**Job:** holds the tube ends of an air-cooled coolant coil and forms one wall of its header. One at each end: 200 a year.

**Tubes:** 64, of 304 stainless, 12.7 mm outside, welded in. Their fins are 31.75 mm in diameter, start behind the plate and must not touch each other. Each tube runs straight to the same place in the other plate.

**Header:** stainless channel, 840 mm long, 80 wide, 5 mm walls, welded along the plate's edges. The coolant makes eight passes of eight tubes, each pass in a band of 105 mm. Parting plates 4.8 mm thick stand across the header between some of the bands, at different places in the two headers.

**Air** crosses the coil through the 80 mm width; the fewer straight gaps it finds, the better.

**Load:** proof pressure 6.9 bar; 25% propylene glycol, up to 65 °C.

Eight finned tubes must fit in each 105 mm band. I use three staggered rows, 27 mm apart: three tubes, two, three, at 35 mm pitch. Neighbours in adjacent rows are then 32.2 mm apart, which clears the 31.75 mm fins by 0.4, and the middle row stands in the gaps of the outer ones.

The middle row skips a place between bands, where a parting plate may stand. The nearest holes end about 9 mm from that plate, and the outer rows 1.5 mm inside the channel's walls. The pattern is symmetrical, so one part serves both ends.

The plate is 304 stainless, 840 × 80 × 6.35 mm. Taken as a strip over the 70 mm span, with a quarter of the middle line lost to holes, it sees 0.75 × 0.69 × 70² / 6.35² / 0.75 = 84 MPa at proof.

It is laser-cut, with 12.9 mm holes that give each tube 0.2 mm of play, and passivated after welding.

The part in OpenSCAD (millimetres):

```openscad
// Tube plate.

$fn = 96;

weld_play = 0.2;
passes = 8;
tube_pitch = 35;
row_pitch = 27;
tube_d = 12.7;
pass_h = 3 * tube_pitch;
core_h = passes * pass_h;
tank_w = 80;
tube_plate_t = 6.35;
pass_tubes = [
    for (i = [-1 : 1], s = [-1, 1]) [i * tube_pitch, s * row_pitch],
    for (s = [-1, 1]) [s * tube_pitch / 2, 0]
];
tubes = [
    for (i = [0 : passes - 1], p = pass_tubes)
        [(i + 0.5 - passes / 2) * pass_h + p[0], p[1]]
];

linear_extrude(height = tube_plate_t)
    difference() {
        square([core_h, tank_w], center = true);
        for (p = tubes)
            translate(p)
                circle(d = tube_d + weld_play);
    }
```
